A lever pipe bender has one handle that is fast in its iron frame. The user holds it, or braces it on the floor, while pulling the other.

Measure from the back face of the frame's socket:
- The socket is a plain through bore, 24.5 mm H7 and 58 mm long. The handle must end flush with its back and never work loose.
- A rubber grip covers the outer end. It has a 24 mm bore that stretches by about 1 mm, is 104 mm long and has a 4 mm closed end. The hand's centre, at mid-grip, is 532 mm from the datum.
- The hand pushes with up to 300 N, square to the handle.
- The tool is used on damp sites and thrown into vans.
- 5,000 handles are needed a year.

Stock tube needs only sawing and one turned seat, so I use 25 x 3 mm S355. The grip's position sets the length: 532 + 52 − 4 = 580 mm.

The bending moment is greatest where the tube leaves the socket: 300 N x (532 − 58) mm = 142 N m. The turned section there, 24.56 mm outside and 19 mm inside, sees 152 MPa, against a yield of 355 MPa.

The seat is turned to 24.56 mm h7. In the H7 bore it is 0.018 to 0.06 mm tight, so it holds without a pin or weld. It runs for 60 mm, 2 mm more than the socket, so the full 25 mm diameter never reaches the socket's mouth. A 1 mm chamfer leads it in. Powder coat protects the rest of the outside; the seat is masked. The seat's last 2 mm stand bare outside the socket, so they are painted by brush after pressing. Powder hardly reaches into the long 19 mm bore, which stays bare: if rust took 0.5 mm off the wall there, the stress at the socket would rise to 175 MPa, still well under yield.

The model, in CadQuery:

```python
"""Fixed handle."""

import cadquery as cq

SOCKET_L = 58
SOCKET_BORE = 24.5
PRESS = 0.06
HANDLE_D = 25
FIXED_L = 580
HANDLE_WALL = 3
LEAD_IN = 1
SEAT_L = SOCKET_L + 2  # the fixed handle is pressed in until it is flush with the socket's back

handle = (
    cq.Workplane("XY")
    .circle((SOCKET_BORE + PRESS) / 2)  # seat in the socket
    .extrude(SEAT_L)
    .faces("<Z")
    .edges()
    .chamfer(LEAD_IN)
    .faces(">Z")
    .workplane()
    .circle(HANDLE_D / 2)
    .extrude(FIXED_L - SEAT_L)
    .faces(">Z")
    .workplane()
    .hole(HANDLE_D - 2 * HANDLE_WALL)
)

result = handle
```
